This is the outer face of a door on a hospital delivery robot; the hinges and the lock's striker are fixed to a separate aluminium back plate, not to this part. The back plate is 350.5 mm wide, 872 mm high and 1.5 mm thick, and its front lies 14.5 mm behind the door's outer face. The doorway runs from the line midway between two neighbouring doors to a cover's edge 357 mm away, and is 879.5 mm high. A hand may push on the middle with 150 N. People see it close up and wipe it daily. One shape should serve both doors, at 400 a year.

The skin has to look flat, stay light and turn a thin back plate into a stiff door. It is a shallow pan of 1.5 mm aluminium 5052, an alloy that folds and welds well. It is laser-cut, folded on all four sides, welded shut at the corners, welded to the back and painted.

The pan is 352.5 × 874 mm. In the doorway that leaves 1.5 mm to the midline, so 3 mm between the doors, and 3 mm at the cover. The flanges are 14.5 mm deep and end on the back plate, which lies 1 mm inside all four edges and so leaves a ledge for the weld.

Skin and back together form a closed box 16 mm thick. A push of 150 N at the middle of its height gives 150 × 874 / 4 = 33 N m, about 5 MPa in the box as a whole. Under the hand the skin bends alone, since the box is hollow. As a plate 350 mm wide, held at its edges, it gives up to 0.079 × 150 × 350² / (70 000 × 1.5³) = 6 mm, less than the 13 mm to the back plate. Under a palm 80 mm wide the stress is about 70 MPa; the sheet yields at about 160 MPa, so the skin springs back. The flanges stop 3 mm short of each corner, so they fold freely. Left so, a notch of 3 × 3 mm at each corner would be in plain sight and open to the inside of the box, where wiping would carry in water and dirt. So all four corners are filled with weld, over a copper bar held inside, and ground to the folds' outer radius of 3 mm before the back goes on. The back plate's corners lie at most 2 × √2 = 2.8 mm from the centre of that radius, so they stay inside it. With no holes and equal halves, it fits either door.

The model, in build123d:

```python
"""Door skin. The origin is the middle of its outer face; x runs across the door, y up, and z inward to the back plate."""

import math
from build123d import *

X, Y, Z = Vector(1, 0, 0), Vector(0, 1, 0), Vector(0, 0, 1)
SIDES = (1, -1)
SKIN_T = 1.5
DOOR_T = 16
DOOR_LOW = 385
DOOR_TOP = 1259
DOOR_EDGE = 354
DOOR_MEET = 1.5


def tan(degrees):
    return math.tan(math.radians(degrees))


def sin(degrees):
    return math.sin(math.radians(degrees))


def outline(corners, plane=Plane.XY):
    """A face through corners (u, v) or (u, v, radius), looking along the plane's normal."""
    if sum(a[0] * b[1] - b[0] * a[1] for a, b in zip(corners, corners[1:] + corners[:1])) < 0:
        corners = corners[::-1]
    points, ends, edges = [Vector(c[0], c[1]) for c in corners], [], []
    for k, (corner, p) in enumerate(zip(corners, points)):
        radius = corner[2] if len(corner) > 2 else 0
        back, ahead = (points[k - 1] - p).normalized(), (points[(k + 1) % len(points)] - p).normalized()
        half = back.get_angle(ahead) / 2
        middle = p + (back + ahead).normalized() * (radius / sin(half) - radius) if radius else None
        ends.append((p + back * (radius / tan(half)), middle, p + ahead * (radius / tan(half))))
    for (start, middle, end), following in zip(ends, ends[1:] + ends[:1]):
        if middle is not None:
            edges.append(Edge.make_three_point_arc(start, middle, end))
        if (following[0] - end).length > 1e-6:
            edges.append(Edge.make_line(end, following[0]))
    return plane * Face(Wire(edges))


def box(u0, u1, v0, v1, radius=0):
    """The corners of a rectangle."""
    return [(u0, v0, radius), (u1, v0, radius), (u1, v1, radius), (u0, v1, radius)]


def folded(path, thickness, radius):
    """The corners of a bent sheet's section: one face follows the path, the sheet lies to its left."""
    points = [Vector(*p) for p in path]
    ways = [(b - a).normalized() for a, b in zip(points, points[1:])]
    right, left = [], []
    for p, before, after in zip(points, ways[:1] + ways, ways + ways[-1:]):
        turn = before.cross(after).Z
        across = p + Z.cross(before + after) * (thickness / (1 + before.dot(after)))
        radii = (0, 0) if abs(turn) < 1e-9 else (radius + thickness, radius) if turn > 0 else (radius, radius + thickness)
        right.append((p.X, p.Y, radii[0]))
        left.append((across.X, across.Y, radii[1]))
    return right + left[::-1]


def flange(corner, out, way, leg, thickness):
    """The section of a square flange with an inner radius of one thickness; corner is its sharp outer corner."""
    path = [(-2 * thickness - 1, 0), (0, 0), (0, leg)]
    return outline(folded(path, thickness, thickness), Plane(corner, out, out.cross(way)))


half_u = (DOOR_EDGE - DOOR_MEET) / 2
half_v = (DOOR_TOP - DOOR_LOW) / 2
thickness = SKIN_T
leg_u = DOOR_T - SKIN_T
leg_v = DOOR_T - SKIN_T

with BuildPart() as sheet:
    flat_u, flat_v = half_u - 2 * thickness, half_v - 2 * thickness
    extrude(outline(box(-flat_u, flat_u, -flat_v, flat_v)), thickness)
    for s in SIDES:
        extrude(flange((s * half_u, 0, 0), s * X, Z, leg_u, thickness), flat_v, both=True)
        extrude(flange((0, s * half_v, 0), s * Y, Z, leg_v, thickness), flat_u, both=True)
    bend = 2 * thickness  # outer radius of the folds
    section = folded([(0, 0), (bend, 0), (bend, leg_u)], thickness, thickness)
    for u, v, out in ((1, 1, X), (-1, 1, Y), (-1, -1, -X), (1, -1, -Y)):  # corners filled with weld and ground round
        middle = Vector(u * flat_u, v * flat_v)
        revolve(outline(section, Plane(middle, out, out.cross(Z))), Axis(middle, Z), 90)

result = sheet.part
```
